- Needed 100,000 times a year: the rear part of a surge protector, which holds it on a TH35-7.5 rail and closes the shell.
- Datum: rail centre, z from the foot's rear face. The rail's front face lies at z 5.5; it is 35±0.3 wide with lips 1 thick.
- Shell: 36×90 at z 13, rebate 34.2×88.2 and 2.6 deep; four ledges at y ±9.5, inner faces at x ±15.35, tops at z 17.1.
- Latch at +y: wings 11.6 wide on a 7.6 body, z 0.2 to 4.9, moves 3; its 3 mm spring runs from y 19.45 to 33.45.
- Conductor legs 6×2 stand on z 6.7 at (−10.4, 26.5) and (7.4, ±26.5); four sockets, 7 wide, at x −10.9 and 6.9, y ±18, all live but the one at (6.9, 18), which is protective earth.
- Signal header 12.8×9.2 at x −9.5, from y −45, z 2.
- Loads: 3 N weight, 100 N on a terminal screw, 43 N cartridge pull.

Live sockets stand directly on this piece, so it is PA6 V0, injection moulded and parted at the z 13 seam.

The rail recess is 35.3 mm wide, the largest rail allowed. At −y two hooks, 8 mm wide, reach 1.5 mm past the recess wall and leave the lip slots about 1.2 mm high; side slides form these. At +y a channel guides the latch, with a groove along each side for its wings, and a small abutment takes the spring. The grooves run about 22.6 mm in from the end face, and a third slide, at +y, forms them.

A 1.2 mm deck covers the rail. Walled cells part the sockets from each other and from the signal parts. Ribs beside the deck carry the conductor legs, so a push on a terminal screw goes into the foot.

Four arms snap over the shell's ledges. Each is about 1.2 mm thick, 10.5 mm long to its barb, and bends 0.55 mm: 1.5 × 1.2 × 0.55 / 10.5² = 0.9 % strain, which PA6 takes. A 2.5 mm lip laps inside the shell's rebate and closes the seam.

CAD program (build123d, mm):

```python
"""Foot."""

from math import radians, tan
from build123d import *

DRAFT = 0.5
SLOPE = tan(radians(DRAFT))
PLAY = 0.15
SLACK = 0.25
LENGTH, WIDTH, POLE = 90, 36, 17.8
POLES = (-POLE / 2, POLE / 2)  # x of the two poles
SEAM_Z = 13
HEEL = (3, 2)
EDGE_R = 0.6
WALL, END_WALL, FLOOR, RIB = 1.8, 2, 1.3, 1.2
LIP, LIP_H = 0.9, 2.5  # lap joint at the seam
SNAP_Y, SNAP_W, SNAP_X, SNAP_Z, BARB = 9.5, 5, 15.2, 17.1, 0.7
INNER_X, INNER_Y = WIDTH / 2 - WALL, LENGTH / 2 - END_WALL
CELL_Y = 14.75
RECESS, RAIL_Z, RAIL_SLOT, HOOK_REACH = 35.3, 5.5, 1.2, 1.5
HOOK_W = 8
DECK_Z = RAIL_Z + RIB
LATCH_W = 7.6
LATCH_WINGS = 11.6
LATCH_TRAVEL = 3
LATCH_Z, LATCH_FLOOR, WING_Z, LATCH_H, LATCH_HEAD = 0.2, 1.4, 2.9, 4.7, 1.8
LATCH_SPRING = dict(wire=0.5, outer=3, active_coils=16, free_length=16.5, fitted_length=14, ends="closed")
ABUTMENT_W = 2.6
LATCH_STOP_Y = RECESS / 2 + LATCH_HEAD + LATCH_TRAVEL
TERMINALS = {"N": (POLES[1], -1), "L": (POLES[0], 1), "PE": (POLES[1], 1)}  # x, and which end
BAR_T = 2
BAR_W = 7
BAR_Y = 26.5
BLADE_X = -2
PLUG_X = -9.5
HEADER_W = 12.8
HEADER_L = 9.2
HEADER_Z = 2
ON_FLOOR = (Align.CENTER, Align.CENTER, Align.MIN)


def span(u0, u1, v0, v1, mode=Mode.ADD):
    """A rectangle between limits, in the open sketch."""
    with Locations(((u0 + u1) / 2, (v0 + v1) / 2)):
        Rectangle(abs(u1 - u0), abs(v1 - v0), mode=mode)


def outline(*points):
    """A polygon through points, in the open sketch."""
    Polygon(*points, align=None)


def drafted(amount, mode=Mode.ADD, axis=Axis.Z):
    """Extrudes the last sketch, which faces along axis, with mould draft."""
    prisms = []
    for prism in extrude(amount=amount, mode=Mode.PRIVATE).solids():
        root, *sides, _ = prism.faces().sort_by(axis, reverse=amount < 0)
        prisms.append(prism.draft(sides, Plane(root), -DRAFT))
    add(prisms, mode=mode)


def foot_hollow():
    with BuildPart() as hollow:
        with BuildSketch(Plane.XY.offset(SEAM_Z + LIP_H)):
            RectangleRounded(2 * INNER_X, 2 * INNER_Y, EDGE_R)
        drafted(FLOOR - SEAM_Z - LIP_H)
        with BuildSketch(Plane.XY.offset(FLOOR)):  # deck over the rail and the latch
            Rectangle(WIDTH, RECESS + 2 * WALL)
            span(-LATCH_WINGS / 2 - WALL, LATCH_WINGS / 2 + WALL, 0, LENGTH / 2)
        drafted(DECK_Z - FLOOR, Mode.SUBTRACT)
        with BuildSketch(Plane.YZ):
            outline((LENGTH / 2 - HEEL[0] - 0.5, FLOOR), (LENGTH / 2, FLOOR), (LENGTH / 2, WALL + HEEL[1]))
            mirror(about=Plane.YZ)
        extrude(amount=WIDTH, both=True, mode=Mode.SUBTRACT)
        with BuildSketch(Plane.XY.offset(SEAM_Z + LIP_H)):  # notch for the signal header
            with Locations((PLUG_X, -LENGTH / 2)):
                Rectangle(HEADER_W + 2 * PLAY, 2 * HEEL[0])
        drafted(HEADER_Z - SEAM_Z - LIP_H)
    return hollow.part


def rail_slots():
    """The slots behind the two fixed hooks."""
    with BuildPart() as slots:
        with BuildSketch(Plane.YZ.offset(-WIDTH / 2)):
            span(-RECESS / 2 - 0.1, -RECESS / 2 + HOOK_REACH + 0.3, RAIL_Z - RAIL_SLOT - 0.05, RAIL_Z + 0.1)
        drafted(HOOK_W + 0.3, axis=Axis.X)
        mirror(about=Plane.YZ)
    return slots.part


def barb_windows():
    """Openings in the deck under the four snap barbs."""
    with BuildPart() as windows:
        with BuildSketch(Plane.XY.offset(RAIL_Z)):
            with GridLocations(SNAP_X + INNER_X + 0.05, 2 * SNAP_Y, 2, 2):
                Rectangle(INNER_X + 0.25 - SNAP_X, SNAP_W + 0.6)
        drafted(SNAP_Z + PLAY - RAIL_Z)
    return windows.part


def latch_groove():
    with BuildPart() as groove:
        with BuildSketch(Plane.ZX.offset(LENGTH / 2)):
            with Locations((LATCH_Z + (WING_Z + LATCH_H) / 2, 0)):
                Rectangle(LATCH_H - WING_Z + 4 * PLAY, LATCH_WINGS + 4 * PLAY)
        drafted(LATCH_STOP_Y - LENGTH / 2 - 0.1, axis=Axis.Y)
    return groove.part


rim = SEAM_Z + LIP_H
with BuildPart() as foot:
    with BuildSketch(Plane.XY.offset(SEAM_Z)):
        RectangleRounded(WIDTH, LENGTH, EDGE_R)
    drafted(-SEAM_Z)
    with BuildSketch(Plane.XY.offset(SEAM_Z)):
        RectangleRounded(WIDTH - 2 * (LIP + PLAY), LENGTH - 2 * (LIP + SLACK), EDGE_R)
    extrude(amount=LIP_H)
    add(foot_hollow(), mode=Mode.SUBTRACT)

    # Cells that part the sockets from each other and from the signal parts; seats for the conductor legs and the header
    heel, half, leg = BAR_Y + BAR_T / 2 + 2 * SLACK, BAR_W / 2 + 2 * SLACK, BAR_Y - BAR_T / 2 - PLAY
    with BuildSketch(Plane.XY.offset(FLOOR)):
        for x, inward in zip(POLES, (1, -1)):
            side, wall = x + BLADE_X + inward * half, -inward * (INNER_X + 0.3)
            span(wall, side + inward * RIB, CELL_Y - RIB, heel + RIB)
            span(wall, side, CELL_Y, heel, Mode.SUBTRACT)
        mirror(about=Plane.XZ)
    drafted(rim - FLOOR)
    with BuildSketch(Plane.XY.offset(FLOOR)):
        for x, end in TERMINALS.values():
            span(x - WALL - 0.1, x + 0.1, end * (RECESS / 2 + 1), end * (heel + 0.5))
        with Locations((PLUG_X, HEADER_L + (RIB - LENGTH) / 2)):
            Rectangle(HEADER_W - 3, RIB)
    drafted(DECK_Z - FLOOR)
    for x, end in TERMINALS.values():  # a ramp leads each leg to its stop
        with BuildSketch(Plane.YZ.offset(x)):
            outline(*[(end * (leg - y), DECK_Z + z) for y, z in ((0, 0), (0, 1.5), (1, 2.8), (3.5, 2.8), (3.5, 0))])
        extrude(amount=WALL, dir=(-1, 0, 0))
    with Locations((PLUG_X, HEADER_L - LENGTH / 2, FLOOR)):
        Box(HEADER_W / 2, 2, HEADER_Z - FLOOR, align=ON_FLOOR)

    # Rail recess, heels and fixed hooks
    with BuildSketch(Plane.YZ):
        outline((LENGTH / 2 - HEEL[0], 0), (LENGTH / 2, 0), (LENGTH / 2, HEEL[1]))
        outline((0, 0), (RECESS / 2 + 0.1, 0), (RECESS / 2, RAIL_Z), (0, RAIL_Z))
        mirror(about=Plane.YZ)
    extrude(amount=WIDTH, both=True, mode=Mode.SUBTRACT)
    tip, top = HOOK_REACH - RECESS / 2, RAIL_Z - RAIL_SLOT
    with BuildSketch(Plane.XY.offset(top)):
        span(WIDTH / 2 - HOOK_W, WIDTH / 2 - SLOPE * (SEAM_Z - top), -RECESS / 2 - 0.3, tip)
        mirror(about=Plane.YZ)
    drafted(-top)
    chamfer(foot.edges().group_by(Axis.Z)[0].filter_by_position(Axis.Y, tip - 0.1, tip), HOOK_REACH - 0.1)
    add([rail_slots(), latch_groove()], mode=Mode.SUBTRACT)

    # Latch channel and the spring's abutment
    roof = LATCH_Z + LATCH_H + 2 * PLAY
    seat = RECESS / 2 + LATCH_HEAD + LATCH_SPRING["fitted_length"]
    with BuildSketch():
        span(-LATCH_WINGS / 2 - 2 * PLAY, LATCH_WINGS / 2 + 2 * PLAY, 0, LATCH_STOP_Y)
        span(-LATCH_W / 2 - PLAY, LATCH_W / 2 + PLAY, 0, LENGTH)
    drafted(roof, Mode.SUBTRACT)
    with BuildSketch(Plane.XY.offset(roof)):
        span(-ABUTMENT_W / 2, ABUTMENT_W / 2, seat, seat + END_WALL)
    drafted(LATCH_Z + LATCH_FLOOR + 2 * PLAY - roof)

    # Snap arms
    with BuildSketch(Plane.XY.offset(DECK_Z)):
        with GridLocations(2 * SNAP_X - RIB, 2 * SNAP_Y, 2, 2):
            Rectangle(RIB + 0.2, SNAP_W + 0.3)
    drafted(SNAP_Z + 2.3 - DECK_Z)
    with BuildSketch(Plane.XZ.offset(-SNAP_Y), Plane.XZ.offset(SNAP_Y)):
        outline((SNAP_X - 0.2, SNAP_Z + PLAY), (SNAP_X + BARB, SNAP_Z + PLAY), (SNAP_X + BARB, SNAP_Z + 0.75), (SNAP_X - 0.2, SNAP_Z + 2.3))
        mirror(about=Plane.YZ)
    extrude(amount=SNAP_W / 2, both=True)
    add(barb_windows(), mode=Mode.SUBTRACT)

result = foot.part
```
